A printer's filament feeder is built round this part, on the face of a NEMA 17 motor (22 mm pilot 2 mm high, M3 on 31 mm). The origin is the shaft's axis on that face, z outward. An 11 mm drive wheel fills z 4 to 17. The 1.75 mm filament runs down past it at x −6.2, z 9.5 and must be led into the pinch. A lever turns about the motor screw at (−15.5, 15.5), between 5° open and 3° shut, and its web lies above z 13. It presses the filament with 41 N. Its 6.5 mm spring, at x 5.5, z 9.5, pushes up from y 13.5 with 30 N. Below, a tube adapter from y −47 to −8, with a 13 mm body between a 9 mm neck and a 7 mm nose, must be held endways. #6 screws to a bracket pass at (−19.8, −32) and (15.8, −32). Production is 2,000 a year.

Lever, spring, filament and tube must line up within tenths, so one moulding carries them all. PA6-GF30 is stiff enough beside a warm motor.

The base is 46 × 65 mm and 3 mm thick, more than the motor's 2 mm pilot. The lever's post is about 6.7 mm thick round its M3 screw. Pinch and spring load it with √(41² + 30²) = 51 N, 6.5 mm above the base: about 12 MPa at its foot.

The adapter lies in a box with 2.4 mm walls. Open-topped slots fit its neck and nose, so it drops in and its shoulders hold it. The bracket's screws pass through bosses in the same box.

A block over the pinch has a 2.2 mm bore that widens to 4.8 mm and catches the filament's end. The spring stands in a 1.5 mm deep pocket, and two walls stop the lever. Bore and pocket need slides. The inside corners of box, stops and spring seat are rounded against stress. The feet of the post and the inlet block are sharp. That can triple the stress at the post's foot to about 36 MPa, still only about a third of what moist PA6-GF30 bears.

CAD program (CadQuery, mm):

```python
"""Extruder body. A plate on the motor, with the filament's inlet, a box for the tube adapter, the lever's post and two stops, and the spring's seat."""

import math
import cadquery as cq

DRAFT = 1
HOLE6 = 3.8
HOLE_M3 = 3.4
MOTOR_HOLES = 31
MOTOR_PILOT = 22
BODY_X, BODY_Y, BODY_BASE, BODY_H, BODY_WALL, BOX_TOP = (-25, 21), (-44, 21), 3, 16, 2.4, -20
BODY_SCREWS, BODY_BOSS = ((-19.8, -32), (15.8, -32)), 8
BODY_ROOT, BODY_NOOK = BODY_WALL / 2, 1.5  # inside radii at the foot of its walls and between them
SEAT_ROOT, SEAT_NOOK = 0.8, 1  # the same round the spring's seat, where a screw's head stands close
FILAMENT_X = -6.2
FILAMENT_Z = 9.5
PIVOT = (-MOTOR_HOLES / 2, MOTOR_HOLES / 2)
PIVOT_D = 6.5
LEVER_WEB = 13
LEVER_STOP_Y = 10
LEVER_OPEN, LEVER_SHUT, LEVER_REST = -5, 3, (9.6, 11.8)  # its stops, and the wall that is the open one; at 0 it rests on the filament
SPRING_X = 5.5
SPRING_Y = (13.5, 27.5)
SPRING_POCKET = 1.5
SPRING_SEAT_D = 6.9
ADAPTER_NOSE = 7
ADAPTER_NECK = 9
GUIDE_D, FUNNEL_D, FUNNEL_W, FUNNEL_Y = 2.2, 4.8, 7.4, (6.5, 16.5)  # the inlet over the pinch: bore, mouth, block, and ends of the bore


def turned(x, y, degrees):
    c, s = math.cos(math.radians(degrees)), math.sin(math.radians(degrees))
    return x * c - y * s, x * s + y * c


def span(x, y, z=0):
    """A rectangle between two x and two y."""
    return cq.Workplane(origin=(sum(x) / 2, sum(y) / 2, z)).rect(x[1] - x[0], y[1] - y[0])


def across(middle, thickness):
    return middle - thickness / 2, middle + thickness / 2


def cones(points, bottom, top, height):
    """Upright cones at these points, with the radii of their two ends."""
    cone = cq.Solid.makeCone(bottom, top, height)
    return cq.Workplane().pushPoints(points).eachpoint(lambda place: cone.moved(place))


def roots(x, y):
    """The edges on top of the base whose middles lie between two x and two y."""
    return cq.selectors.BoxSelector((x[0], y[0], BODY_BASE - 0.1), (x[1], y[1], BODY_BASE + 0.1))


def make_funnel():
    """The filament's way through the inlet; y runs up from the end of the bore."""
    bore, mouth = FUNNEL_Y[1] - FUNNEL_Y[0], BODY_Y[1] - FUNNEL_Y[0]
    return (
        cq.Workplane(origin=(FILAMENT_X, FUNNEL_Y[0], FILAMENT_Z))
        .polyline([(0, 0), (GUIDE_D / 2, 0), (GUIDE_D / 2 + 0.1, bore), (FUNNEL_D / 2, mouth), (0, mouth)])
        .close()
        .revolve(360, (0, 0), (0, 1))
    )


(x0, x1), (y0, y1), (px, py) = BODY_X, BODY_Y, PIVOT
shut = py + turned(x0 - px, LEVER_STOP_Y - py, LEVER_SHUT)[1]
opened = py + turned(LEVER_REST[1] - px - 1, SPRING_Y[1] - SPRING_POCKET - py, LEVER_OPEN)[1]
rim = BODY_WALL - (BODY_H - BODY_BASE) * math.tan(math.radians(DRAFT / 2))

# base
body = span(BODY_X, BODY_Y).extrude(BODY_BASE).edges("|Z").fillet(3.5)
body = body.union(
    span((LEVER_REST[0] - SEAT_NOOK, LEVER_REST[1] + SEAT_NOOK), (SPRING_Y[0], opened)).extrude(BODY_BASE)
)

# walls
walls = (
    cq.Sketch()
    .polygon([
        (x0, y0), (x1, y0), (x1, BOX_TOP), (x0 + BODY_WALL, BOX_TOP),
        (x0 + BODY_WALL, shut), (x0, shut), (x0, y0),
    ])
    .vertices("<Y")
    .fillet(3.5)
    .reset()
    .vertices(cq.selectors.NearestToPointSelector((x0 + BODY_WALL, BOX_TOP, 0)))
    .fillet(BODY_NOOK)
    .reset()
)
body = body.union(
    cq.Workplane(origin=(0, 0, BODY_BASE)).placeSketch(walls).extrude(BODY_H - BODY_BASE, taper=DRAFT / 2)
)

# pocket
pocket = (
    cq.Sketch()
    .push([((x0 + x1) / 2, (y0 + BOX_TOP) / 2)])
    .rect(x1 - x0 - 2 * rim, BOX_TOP - y0 - 2 * rim)
    .reset()
    .push(BODY_SCREWS)
    .circle(BODY_BOSS / 2, mode="s")
    .reset()
    .clean()
    .vertices()
    .fillet(BODY_NOOK)
    .reset()
)
body = body.cut(
    cq.Workplane(origin=(0, 0, BODY_H)).placeSketch(pocket).extrude(BODY_BASE - BODY_H, taper=DRAFT / 2)
)
body = body.edges(roots((x0 + 1, x1 - 1), (y0 + BODY_WALL - 0.1, shut + 0.1))).fillet(BODY_ROOT)

# seat
seat_x, seat_y = SPRING_X - 4.7, (SPRING_Y[0] - 2, SPRING_Y[0] + SPRING_POCKET)
seat = (
    cq.Sketch()
    .polygon([
        (seat_x, seat_y[0]), (LEVER_REST[1], seat_y[0]), (LEVER_REST[1], opened),
        (LEVER_REST[0], opened), (LEVER_REST[0], seat_y[1]), (seat_x, seat_y[1]), (seat_x, seat_y[0]),
    ])
    .vertices(cq.selectors.NearestToPointSelector((LEVER_REST[0], seat_y[1], 0)))
    .fillet(SEAT_NOOK)
    .reset()
)
body = body.union(
    cq.Workplane(origin=(0, 0, BODY_BASE)).placeSketch(seat).extrude(BODY_H - BODY_BASE - 1.5, taper=DRAFT / 2)
)
body = body.edges(roots((seat_x - 0.1, LEVER_REST[1] + 0.1), (seat_y[0] - 0.1, y1))).fillet(SEAT_ROOT)

body = body.cut(cq.Workplane().circle(MOTOR_PILOT / 2 + 0.15).extrude(BODY_H))  # NEMA 17 face

# inlet
body = body.union(
    span(across(FILAMENT_X, FUNNEL_W), (FUNNEL_Y[0], y1), BODY_BASE)
    .extrude(LEVER_WEB - 0.4 - BODY_BASE, taper=DRAFT / 2)
)
body = body.cut(
    span(across(FILAMENT_X, FUNNEL_W - 4), (FUNNEL_Y[0] + 2, y1 - 2)).extrude(2 * BODY_BASE, taper=DRAFT)
)
body = body.cut(make_funnel())

# screws and the lever's post
motor_screws = [(x, y) for x in (px, -px) for y in (py, -py)]
body = (
    body.cut(cones(BODY_SCREWS, HOLE6 / 2 - 0.05, HOLE6 / 2 + 0.1, BODY_H))
    .union(cones([PIVOT], PIVOT_D / 2 + 0.15, PIVOT_D / 2, BODY_H + 0.2))
    .cut(cones(motor_screws, HOLE_M3 / 2 - 0.05, HOLE_M3 / 2 + 0.11, BODY_H + 1))
)

# slots for the tube adapter
for y, d in ((BOX_TOP, ADAPTER_NOSE), (y0 + BODY_WALL, ADAPTER_NECK)):
    r = d / 2 + 0.1
    body = body.cut(
        cq.Workplane("XZ", origin=(FILAMENT_X, y, FILAMENT_Z))
        .moveTo(-r, 0)
        .threePointArc((0, -r), (r, 0))
        .lineTo(r + 0.2, 8)
        .lineTo(-r - 0.2, 8)
        .close()
        .extrude(BODY_WALL)
    )

# the spring's pocket
body = body.cut(
    cq.Workplane("XZ", origin=(SPRING_X, SPRING_Y[0], FILAMENT_Z))
    .circle(SPRING_SEAT_D / 2)
    .extrude(-(SPRING_POCKET + 1))
)

result = body
```
